- Carries one end of a soft brush sleeve on its shaft, under water. Another core fills the sleeve's far end, so each supports 62 mm.
- Number needed: 200,000 a year.
- Datum: shaft axis and the sleeve's end face.
- Shaft: 8 mm, with a flat 3.0 mm from the axis along the whole sleeve.
- Sleeve: 124 mm long, elastic; free bore 49.5 mm at the ends and 48.4 mm at mid length. Two grooves at 180°, 2.6 mm wide, reach a radius of 26.1 mm. It must be stretched tight and driven without slip.
- Torque: up to 1.33 N·m on the whole brush when it jams, shared by two cores.
- It must hold no air under water, and drain when lifted out.
- Chlorinated or salt water.

The core must fill a 50 mm bore without weight or trapped air, so it is a thin cup: a 2.5 mm end wall and a shell of 2 to 2.5 mm. ABS is enough for the load, and a cup on a plain core is a simple injection mould.

The outside grows from 49.4 mm at the end to 50.6 mm at the open rim. That is the draft the mould needs, and it also tightens the sleeve, but it does not ease assembly: the wide rim goes in first and stretches the sleeve by 2.2% at its mouth and by 4.5% at mid length, so the core is pushed in with soapy water. Two keys, 2.4 mm wide at the rim and 1.3 mm near the end wall, enter the grooves, so the drive does not rest on friction.

The hub is 14 mm long. Half the jamming torque puts 3 × 667 / (2.62² × 14) = 21 MPa on its flat if it bears along its whole length. ABS stands that for a short time, but the bore's draft loads the tight end more, so a jam is to be tested. Six ribs carry the torque from hub to shell. Between them six 8 mm holes let water in and out.

CAD program (FreeCAD, mm):

```python
"""Brush core. Half a roller: a cup with a hub for the shaft's flat, two keys for the sleeve, and holes that flood and drain it."""

import math
import FreeCAD as App
import Part
from FreeCAD import Vector

WALL, SKIN = 3, 2.5  # walls of the hub and of the cup's end
SLIP = 0.04
SHAFT_D = 8
SHAFT_FLAT = 3
BRUSH_LENGTH = 124
CORE_D = 50
CORE_KEY = (2.4, 0.9)
FLOOD_HOLES = (6, 8, 17.5)


def tan(degrees):
    return math.tan(math.radians(degrees))


def polar(radius, degrees, z=0):
    return Vector(radius * math.cos(math.radians(degrees)), radius * math.sin(math.radians(degrees)), z)


def rect(x0, x1, y0, y1, z):
    return Part.makePolygon([Vector(x0, y0, z), Vector(x1, y0, z), Vector(x1, y1, z), Vector(x0, y1, z), Vector(x0, y0, z)])


def block(x0, x1, y0, y1, z0, z1, draft):
    """A rectangular block that narrows from z0 toward z1 by its draft."""
    inset = abs(z1 - z0) * tan(draft)
    return Part.makeLoft([rect(x0, x1, y0, y1, z0), rect(x0 + inset, x1 - inset, y0 + inset, y1 - inset, z1)], True, True)


def round_about(shape, angles):
    return [shape.rotated(Vector(0, 0, 0), Vector(0, 0, 1), a) for a in angles]


def evenly(count):
    return [360 * k / count for k in range(count)]


def d_bore(z0, z1, draft):
    """The hole for a shaft with a flat toward +x; it widens toward z1 by its draft."""
    radius = SHAFT_D / 2 + SLIP
    bore = Part.makeCone(radius, radius + (z1 - z0) * tan(draft), z1 - z0, Vector(0, 0, z0))
    return bore.common(block(-6, SHAFT_FLAT + SLIP, -6, 6, z0, z1, -draft))


r, length, hub = CORE_D / 2, BRUSH_LENGTH / 2, SHAFT_D / 2 + WALL
width, height = CORE_KEY
holes, d, circle = FLOOD_HOLES

# The key's side profile, narrowed toward the cup's end
profile = Part.makePolygon([
    Vector(r - 1, -width, 1.5),
    Vector(r + height - 0.5, -width, 1.5),
    Vector(r + height + 0.1, -width, length),
    Vector(r - 1, -width, length),
    Vector(r - 1, -width, 1.5),
])
key = Part.Face(profile).extrude(Vector(0, 2 * width, 0))
key = key.common(block(-CORE_D, CORE_D, -width / 2, width / 2, length, 0, 0.5))

# The cup, with the hub left standing in its pocket
cup = Part.makeCone(r - 0.3, r + 0.3, length)
cup = cup.makeFillet(1, [e for e in cup.Edges if e.CenterOfMass.z < 0.01])
pocket = Part.makeCone(r - 2.8, r - 1.7, length - SKIN, Vector(0, 0, SKIN))
pocket = pocket.cut(Part.makeCone(hub + 0.1, hub - 0.1, 14 - SKIN, Vector(0, 0, SKIN)))
core = cup.cut(pocket)

ribs = round_about(block(hub - 1, r - 2, -0.8, 0.8, 1, 12, 0.5), evenly(holes))
core = core.multiFuse(ribs + round_about(key, (0, 180))).removeSplitter()

floods = [
    Part.makeCone(d / 2, d / 2 - SKIN * tan(1), SKIN, polar(circle, a + 180 / holes, SKIN), Vector(0, 0, -1))
    for a in evenly(holes)
]
core = core.cut([d_bore(0, 14, 0.55)] + floods).removeSplitter()

result = core
Part.show(result)
```
